- Deep half of a 20 A single-pole breaker's case. All parts are laid in from one side; a flat cover closes it.
- Datum: line end (x), back (y).
- Poles sit side by side every 25.4 and are 101.6 long.
- A fixed hook, 1.5 thick, reaches 2.6 over the load end, 4.1 above the back.
- At the line end a fixed barrier's rib, 2 thick, stands on either side of each pole, as far as x 27 and up to y 12.
- A front plate's back is at y 67.5; its opening runs from x 11 to 70.
- Handle: pivot at (31, 62), 44° swing, stopped at both ends.
- Seven arc plates, 17 wide, stand at x 14 to 30, from y 7 up. Arc gas must leave at the load end.
- Load conductor: its riser's back is at x 70.4, between wire lug (x 94.5) and bimetal. Tightening a wire mustn't move the bimetal, which gets hot.
- Main spring: 27 N on the pivots.
- Neighbouring lugs are of different phases: 32 over surfaces.
- 27,000 a year.

Heat and a steady 27 N spring load rule out a case that softens. Glass-polyester is a thermoset and doesn't melt beside the bimetal. At 27,000 a year, a mould forms bearings, slots and ducts in one shot.

The joint is off centre. The base takes 21.2 of the 25.2 width, so its room is 17.2 deep and holds the 17 wide arc plates. The side wall is 4 thick, and the rivets' ends are sunk 2 into it, so that poles can lie side by side.

Gas passes the arc plates into a channel 4 high along the back. Near the load end the channel rises over the hook's recess and leaves through an opening 5 high.

The nose carries the handle's slot, whose sloping ends stop the lever. A wall behind the load conductor's riser has a slot for a screw, which clamps the riser there, so a wire's pull stops short of the bimetal.

At the load end the side is cut back by 1.3. With the next pole's, this makes a groove that lengthens the surface path between lugs.

The model, in CadQuery:

```python
"""Lighting base."""

import math
import cadquery as cq

DRAFT = 0.6
ROOT_R = 0.8
POLE_L, POLE_H, SHOULDER, LOAD_END, LOAD_STEP = 101.6, 71.5, 67, 57, 90
NOSE = 11.4, 69.6
POLE_SIDE, PARTING = 12.6, 8.6
CAVITY_FLOOR, CASE_WALL, CASE_BACK, ANVIL_T = -PARTING, 2.5, 3, 4
SLOT_PLAY, END_PLAY, SIDE_PLAY, HUB_PLAY = 0.15, 0.05, 0.2, 0.4
HOOK_RECESS, RIB_RELIEF = (3, 3.7, 6.6), (30.5, 12.5, 1.3)
REBATE_L, REBATE_Y, REBATE_DEPTH = 7.5, 16, 1.3  # at the load end; those of two poles make a creepage groove between their lugs
BOSS_R, CASE_RIVET, RIVET_SINK, SLEEVE_R, SLEEVE_L = 4.5, 3, 2, 2.9, 2
LINE_RIVET, LOAD_RIVET = (6, 61), (92, 4.8)
DUCT_Y, DUCT_WALL, DUCT_END, DUCT_SLOPE, VENT = 7, 2, 83.5, 60, (10.5, 15.5)
TERMINAL_T = 2
TERMINAL_R = 1.6
CONDUCTOR_W = 10
LINE_RISER = 3
LINE_TOP = 24.6
LOAD_Y = 31
LOAD_LUG_X = 94.5
LOAD_LUG = (10, 18.5, 14)
LOAD_LUG_FLOOR = 4
LOAD_WINDOW = (6.2, 8.3)
SCREW_WELL = 6.8
LIGHTING, POWER = 31, 48  # the handle's pivot in the two frames: 20 A lighting poles, and the larger breakers
HANDLE_AT = (0, 62)
HANDLE_SWING = 44
LEVER_T = 6
HANDLE_W = 8
HUB_R = 8.5
TRUNNION_D = 6.8
TRUNNION_PLAY = 0.25
HANDLE_BOSS_R = 5
HANDLE_PLAY = 0.3
CHEEK_R = 6.8
CHEEK_Z = 6
HANDLE_FACE = HANDLE_W / 2 + HANDLE_PLAY
CRANK = 14
CRANK_ON = -3.5
LOBE_AT = (-3.5, -15.5)
LOBE_R = 2
ARM_STOP, BACKSTOP, STOP_R = (7.3, 31.5), (21.1, 22.5), 2.2
CONTACT_ON_ARM = (-16, -28)
CONTACT = (5, 1.5, 4)
CRADLE_AT = (-18.5, 36.5)
CRADLE_T = 2
CRADLE_PIVOT = 3
CRADLE_EYE = 4.2
CRADLE_FALL = 24
PIN_L = 16
LATCH_Y = 29.5
SHOULDER_ARC = 4.5
TRIP_AT = (24.5, 50.5)
TRIP_W = 9
TRIP_PIVOT = 3
TRIP_BOSS_R = 3.3
TRIP_SPRING_AT = (17.9, 61)
TRIP_SPRING = (3, 0.2)
ARMATURE_T = 1.5
ARMATURE_FACE = TRIP_AT[0] - ARMATURE_T / 2
MAGNET_W = 16.4
YOKE_BACK = 36.4
YOKE_Y = 23.3
YOKE_L = 23
YOKE_EAR = (6.9, 1.5)
JOGGLE_Y = 16.5
RISER_X = 37.4
CLAMP_Y = 22
CLAMP_WELL = 6.2
RISER_BACK = RISER_X + TERMINAL_T
SETTING_Y = 60.5
CLAMP_SCREW = (3, 5)
KEY_PORT = 2.6
PORT_SEAL = (5, 0.75)
PORT_SINK = 1
TRIP_CAM_AT = (11.3, 22)
ARC_X = -16.4
ARC_PITCH = 2.5
ARC_PLATES = 7
ARC_PLATE = (10.5, 17, 1)
RACK_FACE = 5.5
RACK_RIM = 1.5
ARC_XS = [ARC_X + k * ARC_PITCH for k in range(ARC_PLATES)]
TOP_RIVET, MIDDLE_RIVET, ARC_WALL_X = (13.5, 61), (8, 11.5), 10


def turned(point, angle, origin=(0, 0)):
    """The point turned by the angle, then counted from the origin."""
    c, s = math.cos(math.radians(angle)), math.sin(math.radians(angle))
    return origin[0] + c * point[0] - s * point[1], origin[1] + s * point[0] + c * point[1]


def heading(a, b):
    return math.degrees(math.atan2(b[1] - a[1], b[0] - a[0]))


def counted(point, origin):
    """The point as seen from the origin."""
    return point[0] - origin[0], point[1] - origin[1]


def run(rise, angle):
    return rise / math.tan(math.radians(angle))


def lean(depth, draft=DRAFT):
    """What a drafted face loses over that depth."""
    return depth * math.tan(math.radians(draft))


CRANK_OFF = CRANK_ON - HANDLE_SWING
FORK_ON = turned((0, -CRANK), CRANK_ON, HANDLE_AT)
CONTACT_AT = turned(CONTACT_ON_ARM, 0, FORK_ON)
RUNNER_X = CONTACT_AT[0] - CONTACT[1]
SILL = ARMATURE_FACE, LATCH_Y
HEEL_FALLEN = turned(counted(SILL, CRADLE_AT), -SHOULDER_ARC - CRADLE_FALL, CRADLE_AT)
TRIP_SPRING_Z = (TRIP_W + TRIP_SPRING[0]) / 2 + END_PLAY


def outline(*points):
    return cq.Workplane("XY").polyline(points).close()


def patch(x0, x1, y0, y1, r=0):
    shape = cq.Workplane("XY").moveTo((x0 + x1) / 2, (y0 + y1) / 2).rect(x1 - x0 - 2 * r, y1 - y0 - 2 * r)
    return shape.offset2D(r) if r else shape


def pad(x, y, width, length):
    return patch(x - width / 2, x + width / 2, y - length / 2, y + length / 2)


def disc(x, y, r):
    return cq.Workplane("XY").moveTo(x, y).circle(r)


def belt(*wheels):
    """The outline that lies taut round circles, given anticlockwise as (centre, radius)."""
    pairs = list(zip(wheels, wheels[1:] + wheels[:1]))
    ways = [heading(a, b) - math.degrees(math.acos((ra - rb) / math.dist(a, b))) for (a, ra), (b, rb) in pairs]
    shape = cq.Workplane("XY").moveTo(*turned((wheels[0][1], 0), ways[0], wheels[0][0]))
    for (_, (b, rb)), way, onward in zip(pairs, ways, ways[1:] + ways):
        sweep = (onward - way) % 360
        shape = shape.lineTo(*turned((rb, 0), way, b))
        shape = shape.threePointArc(turned((rb, 0), way + sweep / 2, b), turned((rb, 0), way + sweep, b))
    return shape.close()


def drafted(sketch, z0, z1, draft=DRAFT):
    """A moulded feature: the sketch lies at z0 and narrows toward z1."""
    return sketch.extrude(z1 - z0, taper=draft).translate((0, 0, z0))


def drafted_sharp(sketch, z0, z1):
    """A moulded feature whose re-entrant corners stay sharp all the way."""
    start = sketch.val()
    end = start.offset2D(-lean(abs(z1 - z0)), "intersection")[0]
    wires = [start.moved(cq.Location((0, 0, z0))), end.moved(cq.Location((0, 0, z1)))]
    return cq.Workplane(obj=cq.Solid.makeLoft(wires, True))


CRADLE_FACE, DUCT_ROOF, ROOM_END = CRADLE_T / 2 + SLOT_PLAY, DUCT_Y + DUCT_WALL, POWER + RISER_BACK

pivot = LIGHTING
case_rivets = [LINE_RIVET, *[(pivot + x, y) for x, y in (TOP_RIVET, MIDDLE_RIVET)], LOAD_RIVET]

# the case
reach, low, high = HOOK_RECESS
base = drafted_sharp(
    outline((0, 0), (POLE_L, 0), (POLE_L, low), (POLE_L - reach, low), (POLE_L - reach, high), (POLE_L, high), (POLE_L, LOAD_END),
            (LOAD_STEP, LOAD_END), (LOAD_STEP, SHOULDER), (NOSE[1], SHOULDER), (NOSE[1], POLE_H), (NOSE[0], POLE_H), (NOSE[0], SHOULDER),
            (0, SHOULDER)),
    PARTING, -POLE_SIDE)

# The room of the mechanism, and the duct that leads the arc gas from behind the plates along the back and out of the load end, into the gutter.
mouth, top, (low, high) = pivot + ARC_XS[-1] + ARC_PITCH, SHOULDER - CASE_WALL, VENT
ramp, floor_end = DUCT_END - lean(DUCT_WALL, DUCT_SLOPE / 2), DUCT_END + DUCT_WALL
base = base.cut(drafted_sharp(
    outline((CASE_WALL, CASE_BACK), (floor_end, CASE_BACK), (floor_end + run(low - CASE_BACK, DUCT_SLOPE), low), (POLE_L + 1, low), (POLE_L + 1, high),
            (DUCT_END + run(high - DUCT_Y, DUCT_SLOPE), high), (DUCT_END, DUCT_Y), (mouth, DUCT_Y), (mouth, DUCT_ROOF), (ramp, DUCT_ROOF),
            (ROOM_END, DUCT_ROOF + lean(ROOM_END - ramp, DUCT_SLOPE)), (ROOM_END, top), (CASE_WALL, top)),
    PARTING, CAVITY_FLOOR))

# What stands up to the cover: the anvil behind the fixed contact, the hood over the line terminal, the wall that keeps the arc from the latch,
# the cradle's stop, the rivets' bosses, the trip spring's seat and the wall for the load strap.
back, hood, heel = pivot + RUNNER_X - TERMINAL_T, LINE_TOP + TERMINAL_T + SLOT_PLAY, pivot + HEEL_FALLEN[0]
walls = [
    patch(back - ANVIL_T, back, 1, LINE_TOP, TERMINAL_R),
    patch(1, back + 1, hood, hood + CASE_WALL),
    patch(1, *LINE_RIVET, SHOULDER - 1),
    patch(pivot + ARC_WALL_X - CASE_WALL / 2, pivot + ARC_WALL_X + CASE_WALL / 2, DUCT_ROOF, TRIP_CAM_AT[1] + TRUNNION_D),
    patch(pivot + MIDDLE_RIVET[0], heel + CASE_WALL, DUCT_ROOF - 1, HEEL_FALLEN[1] + lean(-CAVITY_FLOOR)),
    *[disc(x, y, BOSS_R) for x, y in case_rivets[:3]],
    patch(pivot + TOP_RIVET[0], pivot + TRIP_SPRING_AT[0] + lean(TRIP_SPRING_Z - CAVITY_FLOOR),
          TRIP_SPRING_AT[1] - TRIP_SPRING[0] / 2 - ROOT_R, SHOULDER - 1),
    patch(pivot + RISER_BACK - SIDE_PLAY, pivot + RISER_BACK + CASE_WALL + 1, DUCT_ROOF - 1, SHOULDER - 1),
]
for wall in walls:
    base = base.union(drafted(wall, CAVITY_FLOOR, PARTING))
for x, y in case_rivets:
    base = base.cut(drafted(disc(x, y, SLEEVE_R + SLOT_PLAY / 2), PARTING, PARTING - SLEEVE_L - SIDE_PLAY))

# What the crank's cheeks need of the case's top, when the handle is off.
handle = (pivot + HANDLE_AT[0], HANDLE_AT[1])
cheek_room = belt((handle, CHEEK_R + HUB_PLAY), (turned(LOBE_AT, CRANK_OFF, handle), LOBE_R + 2 * HUB_PLAY))
base = base.cut(drafted(cheek_room, PARTING, CAVITY_FLOOR))

# the bosses of handle, cradle and trip lever, and the stops
for (x, y), r, face in ((HANDLE_AT, HANDLE_BOSS_R, CHEEK_Z + SIDE_PLAY), (CRADLE_AT, CRADLE_EYE, CRADLE_FACE),
                        (TRIP_AT, TRIP_BOSS_R, TRIP_W / 2 + SIDE_PLAY), (ARM_STOP, STOP_R, CHEEK_Z), (BACKSTOP, STOP_R, CHEEK_Z)):
    base = base.union(drafted(disc(pivot + x, y, r), CAVITY_FLOOR, -face))
base = base.cut(drafted(disc(pivot + TRIP_AT[0], TRIP_AT[1], (TRIP_PIVOT + SIDE_PLAY) / 2), -TRIP_W / 2, -PARTING))
base = base.cut(drafted(disc(pivot + CRADLE_AT[0], CRADLE_AT[1], (CRADLE_PIVOT + TRUNNION_PLAY) / 2), -CRADLE_FACE, -(PIN_L / 2 + SIDE_PLAY)))

# the arc plates' rack
height, width, t = ARC_PLATE
rack = pad(pivot + sum(ARC_XS) / ARC_PLATES, DUCT_Y + height / 2, ARC_PLATES * ARC_PITCH + RACK_RIM, height + 2 * RACK_RIM)
base = base.union(drafted(rack, CAVITY_FLOOR, -RACK_FACE))
for x in ARC_XS:
    plate = pad(pivot + x, DUCT_Y + height / 2, t + SLOT_PLAY, height + SLOT_PLAY)
    base = base.cut(drafted(plate, -RACK_FACE, -(width / 2 + END_PLAY)))

# the yoke's nest
back, middle, (ear_w, ear_l) = pivot + YOKE_BACK, YOKE_Y + YOKE_L / 2, YOKE_EAR
nest = pad(back - ear_w / 2, middle, ear_w + 2 * RACK_RIM, YOKE_L + 2 * (ear_l + RACK_RIM))
base = base.union(drafted(nest, CAVITY_FLOOR, -RACK_FACE))
for x, length in ((back - ear_w / 2, YOKE_L + 2 * ear_l), (back - ear_w, YOKE_L + 1)):
    base = base.cut(drafted(pad(x, middle, ear_w + SLOT_PLAY, length + SLOT_PLAY), -RACK_FACE, -(MAGNET_W / 2 + END_PLAY)))

# The handle's slot: its ends stop the lever, on and off.
half, top = math.radians(HANDLE_SWING / 2), POLE_H + 1
low = (LEVER_T / 2 + 0.1) / math.cos(half)
high = low + (top - HANDLE_AT[1]) * math.tan(half)
handle_slot = outline((pivot - low, HANDLE_AT[1]), (pivot + low, HANDLE_AT[1]), (pivot + high, top), (pivot - high, top))
base = base.cut(drafted(disc(pivot, HANDLE_AT[1], HUB_R + HUB_PLAY), PARTING, -HANDLE_FACE))
base = base.cut(drafted(handle_slot, PARTING, -HANDLE_FACE))

# What holds the conductors: the line terminal's slot, the rib behind the yoke, the load strap's seat with the slot and well of its screw,
# and the lug's pocket with its wire entry and screw well.
length, height, width = LOAD_LUG
lug_y, seat, edge = LOAD_Y - LOAD_LUG_FLOOR + height / 2, pivot + RISER_BACK, -CONDUCTOR_W / 2
line_slot = TERMINAL_T + END_PLAY + 2 * lean(PARTING - edge)
base = base.cut(drafted(pad(LINE_RISER + TERMINAL_T / 2, CASE_BACK / 2, line_slot, CASE_BACK + 2), PARTING, edge))
base = base.union(drafted(patch(pivot + YOKE_BACK, seat + 1, LOAD_Y + 2 * TERMINAL_T, YOKE_Y + YOKE_L), CAVITY_FLOOR, -edge))
base = base.cut(drafted(patch(seat - 1, seat, JOGGLE_Y + TERMINAL_T, LOAD_Y + TERMINAL_T), PARTING, edge, 0))
for sketch, z in (
    (pad(seat + CASE_WALL / 2, CLAMP_Y, CASE_WALL + 1, CLAMP_SCREW[0] + HUB_PLAY), -CLAMP_SCREW[0] / 2 - SIDE_PLAY),
    (patch(seat + CASE_WALL - lean(PARTING), POLE_L + 1, CLAMP_Y - CLAMP_WELL / 2, CLAMP_Y + CLAMP_WELL / 2), -CLAMP_WELL / 2),
    (patch(seat - 1, LOAD_LUG_X, LOAD_Y - SLOT_PLAY, LOAD_Y + TERMINAL_T + SLOT_PLAY), edge),
    (outline((seat - 1, LOAD_Y - TERMINAL_R - 1), (seat + TERMINAL_R + 1, LOAD_Y + 1), (seat - 1, LOAD_Y + 1)), edge),  # room for the strap's bend
    (pad(LOAD_LUG_X, lug_y, length + HUB_PLAY, height + HUB_PLAY), -width / 2 - END_PLAY),
    (patch(LOAD_LUG_X, POLE_L + 1, LOAD_Y + TERMINAL_T, LOAD_Y + LOAD_WINDOW[1]), -SCREW_WELL / 2),
    (patch(LOAD_LUG_X - SCREW_WELL / 2, LOAD_LUG_X + SCREW_WELL / 2, lug_y, LOAD_END + 1), -SCREW_WELL / 2),
):
    base = base.cut(drafted(sketch, PARTING, z))

# The way to the calibration screw, from the load end; its mouth is sunk for the seal.
for d, depth in ((KEY_PORT, LOAD_STEP - pivot - RISER_X), (PORT_SEAL[0] + SIDE_PLAY, PORT_SINK + 1)):
    base = base.cut(cq.Workplane("ZY", origin=(LOAD_STEP + 1, SETTING_Y, 0)).circle(d / 2).extrude(depth, taper=DRAFT))

# Outside: room for the barrier's rib, the rebate beside the lug, the trunnion's bore, and sunk rivet holes.
face, sunk, joint = -POLE_SIDE, -(POLE_SIDE - RIVET_SINK), PARTING - SLEEVE_L
length, height, depth = RIB_RELIEF
base = base.cut(drafted(patch(-1, length, -1, height), face, face + depth))
base = base.cut(drafted(patch(POLE_L - REBATE_L, POLE_L + 1, REBATE_Y, LOAD_END + 1), face, face + REBATE_DEPTH))
base = base.cut(drafted(disc(*handle, (TRUNNION_D + TRUNNION_PLAY) / 2), -CHEEK_Z, face))
for x, y in case_rivets:
    base = base.cut(drafted(disc(x, y, (CASE_RIVET + SLOT_PLAY) / 2 + lean(abs(sunk - joint))), joint, face))
    base = base.cut(drafted(disc(x, y, CASE_RIVET), face, sunk))

result = base
```
